The rear door of a robot's connector box, where cabinet cables and air plug in. Datum: the middle of the box's lower edge; left is as seen from behind.

- Box opening: 410 wide, from 6 to 175 up, with a foam seal round it; M5 screws at ±222, 25 and 161 up.
- Power socket: centre 63 up, body 110 x 34, M4 screws 130 x 32 apart.
- Signal socket: 120 right, 78 up, body 31, M4 on a 30 mm square.
- Air fitting M16 x 1: 120 left, 63 up.
- Six M12 buttons, 32 apart, their row centred 100 left and 133 up, under a guard with M4 screws at ±64 and ±20 from the row's middle.
- Earth screws, M5: one for the plate, one for cable screens.
- Plugs are pushed and pulled by hand. It comes off for service, 400 a year.

Sockets, guard and earth wires are all screwed to this plate, so its thickness follows from the threads. At 6 mm an M4 gets eight turns and the air fitting six, and no loose nuts are needed behind the sockets. The same thickness keeps the plate flat on its foam while plugs are pushed in.

It is cut by laser from mild steel, with every opening in the same pass; the threads are then drilled and tapped in a jig. The outer edge is broken, because hands hold it at service.

The plate measures 480 x 181.5 mm and overlaps the opening by 35 mm at each side, enough for the seal and the 5.5 mm screw holes. The buttons have 12.4 mm holes. The two M5 earth threads sit in the right half, lower than the signal socket and one to each side of it.

CAD program (build123d, mm):

```python
"""Connector plate, drawn where it stands on the robot: x forward, y to the left, z up from the floor.

The brief's datum, the middle of the box's lower edge, lies at x = -572, y = 0, z = 62.
"""

import math
from collections import namedtuple
from build123d import *

LEAD_IN = 0.8
SLOT_REACH = 1  # a dowel that only clocks stands in a slot, which reaches so far each way from it
FOAM_GAP = 2
PITCH = {3: 0.5, 4: 0.7, 5: 0.8, 6: 1, 8: 1.25, 10: 1.5, 12: 1.75, 16: 2}
CLEAR = {3: 3.4, 4: 4.5, 5: 5.5, 6: 6.6, 8: 9, 10: 11, 12: 13.5, 16: 17.5}
DRILL_POINT = 140
SHEET = 2.5
PLATE = 6
BOX_REAR = -572
BOX_BOTTOM = 62
BOX_TOP = 248
PANEL_HALF, PANEL_BOLT_Y = 240, 222
POWER_SOCKET, SIGNAL_SOCKET, AIR_SOCKET = (0, 125, (112, 35)), (-120, 140, 32), (120, 125, 16)  # y, z, hole
POWER_BOLTS = (130, 32)
BUTTON_STEP = 32
BUTTON_Y = 100
BUTTON_Z = 195
BUTTON_D = 12
GUARD = (58, 200)


def on_x(x, way, y=0, z=0):
    return Plane((x, y, z), x_dir=(0, 1, 0), z_dir=(way, 0, 0))


def four_ways(points):
    return [(sx * x, sy * y) for sx, sy in ((1, 1), (-1, 1), (-1, -1), (1, -1)) for x, y in points]


def rounded(corners):
    """The circles that round a polygon's corners (x, y, radius), anticlockwise; hollow corners get a negative radius."""
    if sum(a[0] * b[1] - a[1] * b[0] for a, b in zip(corners, [*corners[1:], corners[0]])) < 0:
        corners = corners[::-1]
    circles = []
    for k, corner in enumerate(corners):
        here = Vector(corner[:2])
        come = (here - Vector(corners[k - 1][:2])).normalized()
        go = (Vector(corners[(k + 1) % len(corners)][:2]) - here).normalized()
        r = math.copysign(corner[2], come.cross(go).Z) if len(corner) > 2 else 0
        centre = here + Vector(-come.Y - go.Y, come.X + go.X) * (r / (1 + come.dot(go)))
        circles.append((centre.X, centre.Y, r))
    return circles


def outline(circles, grow=0.0):
    """The face inside a line that runs anticlockwise round circles (x, y, radius), tangent to each."""
    circles = [(Vector(x, y), r + grow) for x, y, r in circles]
    runs = []
    for (a, ra), (b, rb) in zip(circles, [*circles[1:], circles[0]]):
        way = (b - a).normalized().rotate(Axis.Z, math.degrees(math.asin((ra - rb) / (b - a).length)))
        out = Vector(way.Y, -way.X)
        runs.append((a + out * ra, b + out * rb, way))
    edges = []
    for (start, end, way), (onward, _, _) in zip(runs, [*runs[1:], runs[0]]):
        edges.append(Edge.make_line(start, end))
        if (onward - end).length > 1e-6:
            edges.append(Edge.make_tangent_arc(end, way, onward))
    return Face(Wire(edges))


def polygon(corners):
    return outline(rounded(corners))


def oblong(x0, x1, y0, y1, r=0):
    return rounded([(x0, y0, r), (x1, y0, r), (x1, y1, r), (x0, y1, r)])


def turned(profile, plane=Plane.XY, mode=Mode.ADD):
    """Revolves corners (radius, height, edge radius) about the plane's normal."""
    section = Plane(plane.origin, x_dir=plane.x_dir, z_dir=-plane.y_dir) * polygon(profile)
    revolve(section, Axis(plane.origin, plane.z_dir), mode=mode)


def prism(face, plane, z0, z1, mode=Mode.ADD):
    extrude(plane.offset(z0) * face, amount=z1 - z0, dir=plane.z_dir, mode=mode)


Holes = namedtuple("Holes", "face points d depth through pitch seat reamed point", defaults=(True, 0, None, False, DRILL_POINT))
Bore = namedtuple("Bore", "face d depth lead_in island", defaults=(LEAD_IN, 0))
Slot = namedtuple("Slot", "face width depth")  # along the face's x


def tapped(face, points, d, depth, through=False, seat=None):
    return Holes(face, points, d, depth, through, PITCH[d], seat)


def drilled(holes):
    """Diameter and full depth of the drill that goes before a tap or reamer."""
    if holes.pitch:
        return round((holes.d - holes.pitch) * 20) / 20, holes.depth + (0 if holes.through else 3 * holes.pitch)
    if holes.reamed:
        return round((holes.d - 0.15) * 20) / 20, holes.depth + (0 if holes.through else 1)
    return holes.d, holes.depth


def point_length(d, angle=DRILL_POINT):
    return d / 2 / math.tan(math.radians(angle / 2))


def hole_shape(holes):
    d, depth = drilled(holes)
    wall = [(holes.d / 2, 0), (holes.d / 2, -depth)]
    if holes.pitch and not holes.through:
        wall[1:] = [(holes.d / 2, -holes.depth), (d / 2, -holes.depth), (d / 2, -depth)]
    mouth = [(0, holes.seat[1]), (holes.seat[0] / 2, holes.seat[1]), (holes.seat[0] / 2, 0)] if holes.seat else [(0, 0)]
    with BuildPart() as hole:
        turned([*mouth, *wall, (0, -depth - (0 if holes.through else point_length(d, holes.point)))])
    return hole.part


def slot_outline(slot):
    return outline([(x, 0, slot.width / 2) for x in (-SLOT_REACH, SLOT_REACH)])


def cut(*features):
    """Takes holes, bores, slots and recesses out of the piece that is being built."""
    for f in features:
        if isinstance(f, Holes):
            hole = hole_shape(f)
            add([f.face.location * Pos(*p) * hole for p in f.points], mode=Mode.SUBTRACT)
        elif isinstance(f, Bore):
            mouth = [(f.d / 2 + f.lead_in, 0), (f.d / 2, -f.lead_in)] if f.lead_in else [(f.d / 2, 0)]
            turned([(f.island / 2, 0), *mouth, (f.d / 2, -f.depth), (f.island / 2, -f.depth)], f.face, Mode.SUBTRACT)
        elif isinstance(f, Slot):
            prism(slot_outline(f), f.face, -f.depth, 0, Mode.SUBTRACT)
        else:
            half = f.width / 2
            prism(outline(oblong(-half, half, -half, half, f.corner)), f.face, 0, f.height, Mode.SUBTRACT)


def from_rear(points):
    return [(y, -z) for y, z in points]


def socket_bolts(socket):
    return four_ways([(socket[2] / 2 - 1, socket[2] / 2 - 1)])


BOX_RIM_Z = BOX_TOP - SHEET - FOAM_GAP - PLATE
PANEL_X = BOX_REAR - FOAM_GAP
PANEL = on_x(PANEL_X - PLATE, -1)
PANEL_OUTLINE = oblong(-PANEL_HALF, PANEL_HALF, BOX_BOTTOM, BOX_RIM_Z + PLATE, 5)
PANEL_BOLTS = from_rear([(side * PANEL_BOLT_Y, z) for side in (1, -1) for z in (BOX_BOTTOM + 25, BOX_TOP - 25)])
PLATE_EARTH, SCREEN_EARTH = (-55, 88), (-160, 112)
BUTTON_ROW = [(0, BUTTON_STEP * (k - 2.5)) for k in range(6)]
BUTTONS = from_rear([(BUTTON_Y + y, BUTTON_Z) for _, y in BUTTON_ROW])
PANEL_CUTS = dict(
    bolts=Holes(PANEL, PANEL_BOLTS, CLEAR[5], PLATE),
    buttons=Holes(PANEL, BUTTONS, BUTTON_D + 0.4, PLATE),
    signal=Holes(PANEL, from_rear([SIGNAL_SOCKET[:2]]), SIGNAL_SOCKET[2], PLATE),
    air=Holes(PANEL, from_rear([AIR_SOCKET[:2]]), AIR_SOCKET[2], PLATE, pitch=1),
    power_bolts=tapped(on_x(PANEL_X - PLATE, -1, *POWER_SOCKET[:2]), four_ways([(POWER_BOLTS[0] / 2, POWER_BOLTS[1] / 2)]), 4, PLATE, True),
    signal_bolts=tapped(on_x(PANEL_X - PLATE, -1, *SIGNAL_SOCKET[:2]), socket_bolts(SIGNAL_SOCKET), 4, PLATE, True),
    guard=tapped(Plane((PANEL_X - PLATE, BUTTON_Y, BUTTON_Z), x_dir=(0, 0, 1), z_dir=(-1, 0, 0)), four_ways([(GUARD[0] / 2 - 9, 2 * BUTTON_STEP)]), 4, PLATE, True),
    earth=tapped(on_x(PANEL_X, 1, *PLATE_EARTH), [(0, 0)], 5, PLATE, True),
    screens=tapped(on_x(PANEL_X, 1, *SCREEN_EARTH), [(0, 0)], 5, PLATE, True),
)

with BuildPart() as plate:
    prism(outline(PANEL_OUTLINE), Plane.YZ, PANEL_X - PLATE, PANEL_X)
    with BuildSketch(PANEL_CUTS["power_bolts"].face):
        RectangleRounded(*POWER_SOCKET[2], 3)
    extrude(amount=-PLATE, mode=Mode.SUBTRACT)
    cut(*PANEL_CUTS.values())

result = plate.part
```
